Eleven cables climb past the front edges of two shelves in a robot's torso. Something on each shelf must hold them in order and take their weight off the plugs.

- Nine cables are 3 mm thick; two bundles of loose cores are 4.4 mm across. Each bundle has two cores of 2.2 mm and one of 1.4.
- Datum: the middle of the shelf's front edge, which is 8 mm thick. It has M4 threads 42 mm to either side, at half thickness. Screws may enter by 7 mm.
- On the lower shelf, other fittings begin 52 mm from the middle on both sides.
- A fitter must be able to put in or take out any one cable by hand, with its plugs on.
- The robot walks, so the cables get shaken.
- 60 a year.

A cable with its plugs on can't be threaded through a hole, so each one gets a slot that it snaps into from the front. The slot ends in a round seat of the cable's own diameter. For the thin cables its mouth is 0.7 of that, 2.1 mm, which keeps them in when the robot walks. For the bundles 0.7 would be 3.1 mm, and their loose cores, 2.2 mm thick at most, would slip out one by one. So the mouths of these two slots are 1.9 mm wide. The cores are pressed in singly, the thinnest first: at 1.4 mm it would still pass the mouth, but it lies behind the thick ones, and a tie holds it to them.

The comb alone takes no weight: a seat of the cable's own diameter doesn't grip, so the cable would slide down through it. So each cable and each bundle gets a cable tie, 2.5 mm wide, pulled tight right above each comb with its head to the front. The tie rests on the teeth, and comes out with its cable. Only a bundle's tie must be snipped off first, since the cores pass the mouth singly; a new one goes on once they are back in.

At a pitch of 6.5 mm, eleven slots fit between the screws, and the teeth between the thin cables are 3.5 mm thick. The whole comb is 96 mm long and stays inside the free 104.

I have it printed in PA12 powder, which is tough enough for teeth that give a little, and leave it unpainted. The ears are 5 mm thick, so an M4 × 12 enters the shelf by 7 mm. The cables run 12 mm in front of the edge.

The part in CadQuery (millimetres):

```python
"""Cable comb. On a shelf's front edge, whose middle is the origin: y is up, and z points forward. The cables snap into it, and ties on them rest on it, which takes their weight off the plugs."""

import cadquery as cq

CLEARANCE = {2.5: 2.9, 3: 3.4, 4: 4.5, 5: 5.5, 6: 6.6, 8: 9}
SENSOR_CABLE = 3
ARM_CORE = 2.2


class SHELF:
    """The size of the shelf that the comb needs."""
    t = 8


class COMB:
    """The comb's sizes."""
    cables = [SENSOR_CABLE] * 9 + [2 * ARM_CORE] * 2
    pitch, lane, ear, screws = 6.5, 12, 5, (-42, 42)
    core_mouth = 1.9  # a bundle's mouth is narrower than its thick cores, which would slip out singly


def comb_slot(k):
    return (k - (len(COMB.cables) - 1) / 2) * COMB.pitch


half, end, depth = comb_slot(len(COMB.cables)) - 2, COMB.screws[1] + 6, COMB.lane + 4

comb = (
    cq.Workplane("XY")
    .box(2 * end, 10, COMB.ear, centered=(True, True, False))
    .edges("|Z").fillet(2)
    .faces(">Z").workplane(origin=(0, 0, COMB.ear))
    .pushPoints([(x, 0) for x in COMB.screws])
    .hole(CLEARANCE[4])
    .union(cq.Workplane("XY").box(2 * half, SHELF.t, depth, centered=(True, True, False)))
)

for k, d in enumerate(COMB.cables):
    mouth = COMB.core_mouth if d > SENSOR_CABLE else 0.7 * d
    slot = (
        cq.Workplane("XZ", origin=(comb_slot(k), 0, COMB.lane))
        .circle(d / 2).extrude(SHELF.t, both=True)
        .moveTo(0, (depth - COMB.lane) / 2)
        .rect(mouth, depth - COMB.lane).extrude(SHELF.t, both=True)
    )
    comb = comb.cut(slot)

result = comb
```
